- Works a gripper's jaws: it pulls a wedge up to close them and pushes it down to open them.
- Datum: top of the gripper body, z up, jaws closed on the workpiece.
- Cylinder: 110 mm bore, from the lid at z = −8 to the floor at z = −50. Air at 6 bar acts on either side, through 4 mm ports in the bore's wall at z = −10 and z = −46.
- Below the floor are a rod seal for 20 mm, to z = −55, and a 20 mm reamed guide, to z = −64.
- The wedge's flat top is at z = −66, with an M8 thread 17 mm deep. It is put in from the side before the piston.
- Stroke: 25 mm down to open, and 2 mm up when the jaws shut empty.
- Four springs under the piston add 410 N upward.
- Air must not leak from one side to the other.
- 600 a year.

Between lid and floor there are 42 mm, and the stroke takes 27. A disc of 14 mm leaves 1 mm at the bottom. At each end of its travel the disc's edge would cover a port, so it is chamfered, 2 mm above and 3 mm below, which leaves half of the port open.

Disc and rod are turned from one piece of 42CrMo4, so there is no joint between them to leak or loosen. The disc is 109.9 mm across, with a groove 4 mm wide and a 105 mm floor for an O-ring of 3 mm cord. The rod is 19.94 mm and ends on the wedge.

The wedge is already in the body when the piston arrives, so the screw must come from above. An M8 runs down through a 9 mm hole, with its head in a 15 mm counterbore, 2 mm below the top. A copper washer under the head stops air there.

In closing, the screw carries 5.5 + 0.4 = 5.9 kN, or 160 MPa.

The part in CadQuery (millimetres):

```python
"""Gripper piston."""

import cadquery as cq

PLAY = 0.06
CYLINDER_D = 110
PISTON_T = 14
PISTON_ROD = 20
PISTON_Z = -10
WEDGE_Z = -66

r, rod = CYLINDER_D / 2 - 0.05, PISTON_ROD / 2 - PLAY / 2

piston = (
    cq.Workplane("XZ")
    .polyline([
        (4.5, WEDGE_Z),
        (rod - 1, WEDGE_Z),
        (rod, WEDGE_Z + 1),
        (rod, PISTON_Z - PISTON_T),
        (r - 3, PISTON_Z - PISTON_T),
        (r, PISTON_Z - PISTON_T + 3),
        (r, PISTON_Z - 2),
        (r - 2, PISTON_Z),
        (7.5, PISTON_Z),
        (7.5, WEDGE_Z + 45),
        (4.5, WEDGE_Z + 45),
    ])
    .close()
    .revolve(360, (0, 0), (0, 1))
)

groove = (
    cq.Workplane("XY", origin=(0, 0, PISTON_Z - 8))
    .circle(r + 0.5)
    .circle((CYLINDER_D - 5) / 2)
    .extrude(4)
)

result = piston.cut(groove)
```
